A clear plastic air tube in an egg lifter is open at both ends so that it can be rinsed. I need the closure: ten a lifter, 20,000 a year.

The tube is 17 mm outside. Its bore is 13 mm at the mouth and narrows by 0.55° a side. The first air hole is 19 mm in and must stay open. Outside, the closure may stand out 5 mm.

It seals against up to 20 kPa of vacuum, wet, at 5 to 50 °C. Staff pull it out and push it back with wet fingers, without tools, and must notice at a glance if one is missing.

Vacuum pulls the plug inward with only 0.020 × 133 mm² = 2.7 N, so a head against the tube's end is enough to hold it. The work is in the seal and in getting it out again.

I mould it in red TPE, which is soft enough to seal by itself and shows up against clear plastic. The shank is 13.2 mm at the head and 11 mm long, well short of the air hole. Two ribs of 13.7 mm, 3.5 and 7 mm in, are squeezed by about 0.4 mm a side; the second still seals if a crumb of shell lifts the first.

An 8 mm hollow, open inward, lets the shank yield as it goes in and keeps the wall even. The head is 21 mm across and 3 mm thick, which gives wet fingertips an edge of 2 mm all round to pull on. A head of 17.5 mm would cover the tube's end too, but stand only 0.25 mm a side beyond it, too little to grip. The mould parts under the head, so no flash lies on the sealing shank.

The part in CadQuery (millimetres):

```python
"""Row plug."""

from math import radians, tan
import cadquery as cq

DRAFT = 1  # the hollow
CORE_DRAFT = 0.55  # outside of the shank, as in the tube's bore
PLUG_HEAD_D, PLUG_HEAD_H, PLUG_D, PLUG_L = 21, 3, 13.2, 11  # the head stands 2 mm beyond the tube all round, for wet fingertips
PLUG_BORE, PLUG_RIB_D, PLUG_RIB_Z = 8, 13.7, (-3.5, -7)  # hollow, with two sealing ribs


def lean(length, angle=DRAFT):
    """What a drafted face gains over its length."""
    return length * tan(radians(angle))


rim = (PLUG_HEAD_D / 2, PLUG_HEAD_H - 0.8)
ribs = [point for z in PLUG_RIB_Z for point in ((PLUG_D / 2 - lean(-z, CORE_DRAFT), z + 0.6), (PLUG_RIB_D / 2, z), (PLUG_D / 2 - lean(2 - z, CORE_DRAFT), z - 1))]
section = [(0, PLUG_HEAD_H), (PLUG_BORE / 2, PLUG_HEAD_H - 0.1), rim, (PLUG_HEAD_D / 2, 0), (PLUG_D / 2, 0), *ribs, (PLUG_D / 2 - lean(PLUG_L, CORE_DRAFT), 1.5 - PLUG_L),
           (PLUG_D / 2 - 0.8, -PLUG_L), (PLUG_BORE / 2, -PLUG_L), (PLUG_BORE / 2 - lean(PLUG_L), 0), (0, 0)]
outline = (
    cq.Sketch()
    .polygon([*section, section[0]])
    .vertices(cq.selectors.NearestToPointSelector((*rim, 0)))
    .fillet(1.5)
)
plug = cq.Workplane("XZ").placeSketch(outline).revolve(360, (0, 0, 0), (0, 1, 0))

result = plug
```
